A floor robot's lidar, 60 mm across, stands at x −203 and looks out between z 198 and 222 through an open slot round the front of the body; this piece closes the slot above and behind against splashes and fingers, and must leave a view of 110° to each side of straight ahead (mm; x to the rear, y to the right, z up from the floor). It stands on the chassis at z 179, which has M4 threads at (−141, ±30), and holds two 12 mm infrared receivers at y ±195, z 220, facing forward and outward. It must clear the lidar's top at z 228, a bulkhead edge at z 240, the battery (x −108 out to y ±160, lugs to x −122 near y ±124), frame feet behind x −98 at y ±170 to ±196, and the front shell around it; 2,000 are needed a year.

The piece carries no load but has an awkward outline, so it is one ABS moulding of roof and rear wall, about 3 mm thick. The roof's underside lies at z 231.5, 3.5 above the lidar.

The rear wall stands at x −160 in the middle and runs back to about x −91 at y ±235, where it meets the shell. From the lidar that end lies atan(112/235) = 25° behind square, so the view is about 115° to each side. The same line passes in front of the battery lugs and frame feet, and turns the receivers about 20° outward. Their holes are drilled in a jig, because moulding them square to a slanted wall would need slides.

Four ribs, 1.8 thick, stiffen the flat roof. They end at z 238.5, under the bulkhead. Two feet take the screws, each with a pair of gussets up to the wall. The wall leans 1° for the mould.

CAD program (build123d, mm):

```python
"""Slot liner. Roof and rear wall of the lidar slot."""

import math
from functools import cache
from build123d import *

SHELL_LOW = ((-172, 129, 110), (143, 133, 102), (880, 2700, 780))
SHELL_HIGH = ((-155, 125, 94), (141, 107, 93), (850, 2600, 800))
BRUSH_X, BRUSH_Y = -232, 176                       # side brush, and the lobe over it
LOBE_BLEND = 70
BUMPER_Z = 193
SLOT_Z = 231
SHELL_Z = 163
BAND_Z = 607
WALL = 3
SHELL_WALL = 3.8
DRAFT = 1
COVE = 1.5
RIB_COVE = 0.7
SLOT_BACK = ((-160, 40), (-87, 245))               # x, y of the slot's rear wall
RECEIVER_Y, RECEIVER_Z, RECEIVER_D = 195, 220, 12
SIDES = (-1, 1)                                    # left, right
FLOOR_Z = 179
LINER_FOOT = (-141, 30)


def slope(degrees):
    return math.tan(math.radians(degrees))


def polar(r, degrees):
    return r * math.cos(math.radians(degrees)), r * math.sin(math.radians(degrees))


def mirrored(points):
    """Each point on the left and on the right."""
    return [(p[0], side * p[1], *p[2:]) for p in points for side in SIDES]


def pin(at, way, d, length, draft=0):
    """A round solid from a point along a direction, narrowing by its draft."""
    plane = Plane(origin=at, z_dir=way)
    return Solid.make_cone(d / 2, d / 2 - length * slope(draft), length, plane) if draft else Solid.make_cylinder(d / 2, length, plane)


def post(x, y, z0, z1, d, draft=0):
    return pin((x, y, z0), (0, 0, z1 - z0), d, abs(z1 - z0), draft)


def rounded(x, y, z, length, width, r):
    face = Face.make_rect(length, width)
    return Pos(x, y, z) * (face.fillet_2d(r, face.vertices()) if r else face).outer_wire()


def pad(x, y, z0, z1, length, width, r=0, draft=0):
    """A block from z0 to z1 with round corners, narrowing by its draft."""
    rim = lambda z, less: rounded(x, y, z, length - 2 * less, width - 2 * less, r and max(r - less, 0.2))
    if not draft:
        return Solid.extrude(Face(rim(z0, 0)), (0, 0, z1 - z0))
    return Solid.make_loft([rim(z0, 0), rim(z1, abs(z1 - z0) * slope(draft))], ruled=True)


def cut(*solids):
    add(list(solids), mode=Mode.SUBTRACT)


def keep(solid):
    add(solid, mode=Mode.INTERSECT)


def level_edges(shape, *heights, plane=Plane.XY):
    return [edge for edge in shape.edges() if any(all(abs(plane.to_local_coords(edge @ t).Z - z) < 0.01 for t in (0.5, 0, 0.8)) for z in heights)]


def inside_corners(shape, edges):
    """Those of the edges at which two faces meet in a sharp hollow corner."""
    sides = {edge: [] for edge in edges}
    for face in shape.faces():
        for edge in (edge for edge in face.edges() if edge in sides):
            sides[edge].append((face.normal_at(edge @ 0.5), edge % 0.5))
    return [edge for edge, ((normal, way), *others) in sides.items() if any(normal.cross(other).dot(way) < -0.2 for other, _ in others)]


def roots(shape, *heights, plane=Plane.XY):
    """The inside corners where walls, ribs and bosses rise from the flat faces at these heights."""
    return inside_corners(shape, level_edges(shape, *heights, plane=plane))


def eased(solid, radius, *heights, plane=Plane.XY):
    """A solid with all its edges at these heights rounded."""
    return solid.fillet(radius, level_edges(solid, *heights, plane=plane))


def bridge(a, b, radius, hand=1):
    """The circle of that radius that touches the circles a and b; a negative radius is hollow."""
    (p, rp), (q, rq) = a, b
    span, u, v = (q - p).length, radius - rp, radius - rq
    along, way = (u * u - v * v + span * span) / (2 * span), (q - p).normalized()
    return p + way * along + Vector(-way.Y, way.X) * hand * math.sqrt(u * u - along * along), radius


@cache
def arcs(plan, lobe=0):
    """Centre, radius, first angle and sweep of each arc of a plan, from the front round by the left."""
    (fx, fy, fr), (rx, ry, rr), (front, side, rear) = plan
    a, b, c, d = (Vector(fx, -fy), fr), (Vector(rx, -ry), rr), (Vector(rx, ry), rr), (Vector(fx, fy), fr)
    ring = [bridge(d, a, front), a, bridge(a, b, side), b, bridge(b, c, rear), c, bridge(c, d, side), d]
    if lobe:
        swell = (Vector(BRUSH_X, BRUSH_Y), lobe)
        ring[7:] = [bridge(ring[6], swell, -LOBE_BLEND, -1), swell, bridge(swell, ring[0], -LOBE_BLEND, -1)]
    normals = [(q - p) / (rp - rq) for (p, rp), (q, rq) in zip(ring[-1:] + ring, ring)]
    angles = [math.degrees(math.atan2(n.Y, n.X)) for n in normals]
    return [(centre, r, first, (last - first + 180) % 360 - 180) for (centre, r), first, last in zip(ring, angles, angles[1:] + angles)]


def on_arc(arc, share, inset=0):
    centre, r, first, sweep = arc
    return centre + Vector(*polar(r - inset, first + sweep * share))


def skin(*wires):
    return Solid.make_loft(wires, ruled=True)


def along(table, s):
    """A height from a table, with its corners eased over 24 mm."""
    def straight(s):
        s = min(max(s, table[0][0]), table[-1][0])
        return next(z0 + (z1 - z0) * (s - s0) / (s1 - s0) for (s0, z0), (s1, z1) in zip(table, table[1:]) if s <= s1)
    return sum(straight(s + k) * (13 - abs(k)) for k in range(-12, 13)) / 169


def on_shell(index, share, z, inset=0):
    low, high = (on_arc(arcs(plan)[index], share, inset) for plan in (SHELL_LOW, SHELL_HIGH))
    return low + (high - low) * ((z - SHELL_Z) / (BAND_Z - SHELL_Z)) + Vector(0, 0, z)


def girth(height, inset=0, rise=0):
    """A line round the leaning body, level or at the heights of a table."""
    stations, run = [], 0
    for index, start, end, count in ((0, 0.5, 1, 8), (1, 0, 1, 12), (2, 0, 1, 10), (3, 0, 1, 7), (4, 0, 0.5, 3)):
        arc = arcs(SHELL_HIGH)[index]
        length = arc[1] * math.radians(arc[3]) * (end - start)
        stations += [(index, start + (end - start) * k / count, run + length * k / count) for k in range(count)]
        run += length
    stations.append((4, 0.5, run))
    left = [on_shell(index, share, (along(height, s) if isinstance(height, list) else height) + rise, inset) for index, share, s in stations]
    right = [Vector(p.X, -p.Y, p.Z) for p in left[::-1]]
    steps, out = [s for *_, s in stations], Vector(0, 1, 0)
    return Wire([Edge.make_spline(left, [-out, out], parameters=steps, scale=False), Edge.make_spline(right, [out, -out], parameters=[run - s for s in steps[::-1]], scale=False)])


def before_slot_wall(z, shift):
    """The plan of all that lies in front of the lidar slot's rear wall, which leans forward by its draft."""
    (x0, y0), (x1, y1) = SLOT_BACK
    dx = shift - (z - BUMPER_Z) * slope(DRAFT)
    far = x1 + (x1 - x0) * (300 - y1) / (y1 - y0)
    return Wire.make_polygon([(x + dx, y, z) for x, y in ((-400, -300), (far, -300), (x0, -y0), (x0, y0), (far, 300), (-400, 300))])


def on_slot_wall(y, z):
    (x0, y0), (x1, y1) = SLOT_BACK
    lean = (x1 - x0) / (y1 - y0)
    return Plane(origin=(x0 + lean * (abs(y) - y0) - (z - BUMPER_Z) * slope(DRAFT), y, z), z_dir=(-1, math.copysign(lean, y), -slope(DRAFT)))


def slot_room(grow):
    """All that lies under the lidar slot's roof and in front of its rear wall."""
    roof = SLOT_Z + 0.5 + grow
    return eased(skin(before_slot_wall(FLOOR_Z - 5, grow), before_slot_wall(roof, grow)), COVE + grow, roof)


drilled = True

roof = SLOT_Z + 0.5
with BuildPart() as part:
    add(slot_room(WALL))
    split(bisect_by=Plane.XY.offset(FLOOR_Z))
    add([pad(x - 7, y, FLOOR_Z, FLOOR_Z + WALL, 28, 16, 3) for x, y in mirrored([LINER_FOOT])])  # feet
    add([pad(x - 9, y + side * 6.5, FLOOR_Z + 1, FLOOR_Z + 16, 19, 2.2, 0.5, 0.6) for x, y in mirrored([LINER_FOOT]) for side in SIDES])  # their gussets
    add([pad(-212, y, roof + 1, roof + 7, 90, 1.8, 0.5, 0.6) for y in (-90, -30, 30, 90)])  # ribs
    fillet(roots(part.part, roof + WALL), RIB_COVE)
    cut(slot_room(0))
    keep(skin(girth(170, SHELL_WALL + 0.6), girth(260, SHELL_WALL + 0.6)))
    cut(*(post(x, y, FLOOR_Z - 1, FLOOR_Z + 5, 4.5) for x, y in mirrored([LINER_FOOT])))
    if drilled:
        cut(*(pin(at.offset(1).origin, -at.z_dir, RECEIVER_D, 6) for at in (on_slot_wall(side * RECEIVER_Y, RECEIVER_Z) for side in SIDES)))

result = part.part
```
